This part joins a navigation scanner to the steel arm that carries it, inside a robot's nose. Datum is the scanner's vertical axis. The arm, a level 30 mm square tube, comes from behind and ends 66 mm short of the axis. The scanner stands on a round shelf whose underside is 16 mm above the arm's underside. Three M6 studs hang from the shelf on a 100 mm circle, one of them straight behind the axis, and reach 30 mm below it. Nuts on them level the scanner. Scanner and shelf weigh 1.3 kg, and bumps multiply that by four. The nose's wall is 49 mm ahead of the axis. Rain can enter; 20 are needed yearly.

The shelf sits at the arm's own height, so the support has to pass underneath. A flat plate welded to the arm's underside does this without a bend.

It is 4.76 mm S235, laser cut. The front is 112 mm wide, which leaves about 13 mm of metal from the centres of the two front studs to the edges. It ends 38 mm ahead of the axis, 11 mm clear of the nose. Towards the back it tapers to 46 mm, 8 mm more than the tube on each side for the weld. It runs 48 mm under the arm.

At the arm's end the plate is 74 mm wide. A bump gives 51 N × 66 mm = 3.4 N·m there, 12 MPa, so the scanner's level hardly changes.

Three 6.6 mm holes take the studs. Below the plate 9 mm of thread remain, enough for a lock nut. The plate is tumbled, then powder coated with the arm.

CAD program (CadQuery, mm):

```python
"""Scanner foot. Welded under the arm's end."""

import cadquery as cq

SCANNER_Y = -564
PLATE = 4.76
CLEAR = {3: 3.4, 4: 4.5, 5: 5.5, 6: 6.6, 8: 9, 10: 10.5}  # clearance holes
CHASSIS_TUBE = (30, 30, 2, 3)
SCANNER_FOOT = (112, (-602, -450))
LEVEL_CIRCLE = 100

wide, span = SCANNER_FOOT
front, back, neck = *(y - SCANNER_Y for y in span), CHASSIS_TUBE[0] / 2 + 8
foot = (
    cq.Workplane("XY")
    .polyline([(-wide / 2, front), (wide / 2, front), (wide / 2, 0), (neck, back), (-neck, back), (-wide / 2, 0)])
    .close()
    .extrude(PLATE)
    .edges("|Z")
    .fillet(8)
    .faces(">Z")
    .workplane(origin=(0, 0, PLATE))
    .polarArray(LEVEL_CIRCLE / 2, 90, 360, 3)
    .hole(CLEAR[6])
)

result = foot
```
